The open top of a ball hopper has a bare moulded edge, with a gate scar on it, where players reach in and tip balls from boxes. A trim has to finish it.

- Hopper: ABS, wall 2.5 mm, thickening to 3 at the corners. Its edge is level and follows a superellipse 208 mm wide and 288 long, exponent 4.6. Below the edge the wall draws in slightly, at most 1 mm in the first 14.
- Cover the whole edge and the scar, with no sharp corner for hands.
- Stay on when knocked or pulled by hand; it need not come off again.
- Inside the hopper, reach down no more than 10 mm, so that balls don't lodge under it.
- Outside, stand out no more than 5 mm and reach down no more than 20.
- Indoor use; 1,500 a year.

An upside-down channel does the job: it drops over the edge and is bonded there. I mould it in ABS, the hopper's own material, so one cement grips both sides.

The outer skirt reaches 14 mm below the hopper's edge, which hides the scar and gives most of the bonding area. The inner lip reaches only 6 mm, so balls have little to catch on. The crown is 3 mm thick, with both top corners broken by slopes for the hands. Hands find the lower corners too: fingers meet the skirt's from outside, and a hand drawn out of the hopper meets the lip's. Left square, both would be sharp, so the skirt's outer and the lip's inner lower corner each have a 1 mm radius. The mould parts at the top of these rounds, where the skirt is widest and the lip's opening narrowest.

Along the sides the groove is 2.54 mm wide at its root, a close fit on the 2.5 mm wall, and opens to about 3.4 at the lip's lower end. At the corners it widens with the wall, to 3.1 at its root. That taper lets the ring find a long, slightly wavy edge, leaves room for cement, and is also the draft that frees the moulding. Outside, the skirt stands 3 mm proud of the hopper's edge along the sides, just above its rounded foot. From the wall beside it, which has drawn in, it stands out up to 4 mm there and about 4.5 at the corners, still within the 5 allowed.

The model, in build123d:

```python
"""Hopper rim, drawn at its place on the robot: z is the height over the floor, and the hopper's edge lies at z = 562, with its middle at x = 0, y = -216."""

import math
from build123d import *

WALL = 2.5
CUT = Mode.SUBTRACT
HOPPER = [(104, -360, -72, 562, 562, 4.6), (103, -358, -73, 533, 519, 4.6), (101, -354, -75, 507, 472, 4.5), (97, -347, -79, 492, 450, 4.3),
          (86, -332, -88, 481, 439, 3.9), (64, -291, -110, 462, 433, 3), (44, -246, -140, 442, 429, 2.2), (33, -226, -157, 428, 423, 2),
          (29, -220, -162, 413, 413, 2), (27.9, -218.9, -163.1, 399, 399, 2), (26.9, -217.9, -164.1, 382, 382, 2)]
RIM_TOP = 565
RIM_H = 17
RIM_LIP = 9
RIM_ROUND = [(1, 0), (0.5, 0.134), (0.134, 0.5), (0, 1)]  # a 1 mm radius in three slopes, for the lower corners that hands meet: how far in, how far up


def polar(r, degrees, centre=(0, 0)):
    return centre[0] + r * math.cos(math.radians(degrees)), centre[1] + r * math.sin(math.radians(degrees))


def ring_wire(half, front, rear, z_front, z_rear, n):
    """A superellipse on a sloping plane."""
    points = []
    for k in range(32):
        c, s = polar(1, 360 * k / 32 - 90)
        r = (abs(c) ** n + abs(s) ** n) ** (-1 / n)
        points.append((half * r * c, (front + rear) / 2 + (rear - front) / 2 * r * s, (z_front + z_rear) / 2 + (z_rear - z_front) / 2 * r * s))
    return Wire(Edge.make_spline(points, periodic=True, parameters=list(range(33))))


half, front, rear, top, _, n = HOPPER[0]
foot, lip = RIM_TOP - RIM_H, RIM_TOP - RIM_LIP
band = lambda *rows: Solid.make_loft([ring_wire(half + g, front - g, rear + g, z, z, n) for g, z in rows], ruled=True)
with BuildPart() as part:
    add(band(*[(3 - u, foot + v) for u, v in RIM_ROUND], (2.7, RIM_TOP - 2), (2.1, RIM_TOP - 0.6), (0.7, RIM_TOP)))
    add(band((0.3, foot), (0.02, top)), mode=CUT)
    add(band((-WALL - 0.75, lip), (-WALL - 0.02, top)) - band(*[(-WALL - 3.2 + u, lip + v) for u, v in RIM_ROUND], (-WALL - 3, top)))
    add(band((-WALL - 3, top), (-WALL - 2.6, RIM_TOP - 1), (-WALL - 1.2, RIM_TOP)), mode=CUT)

result = part.part
```
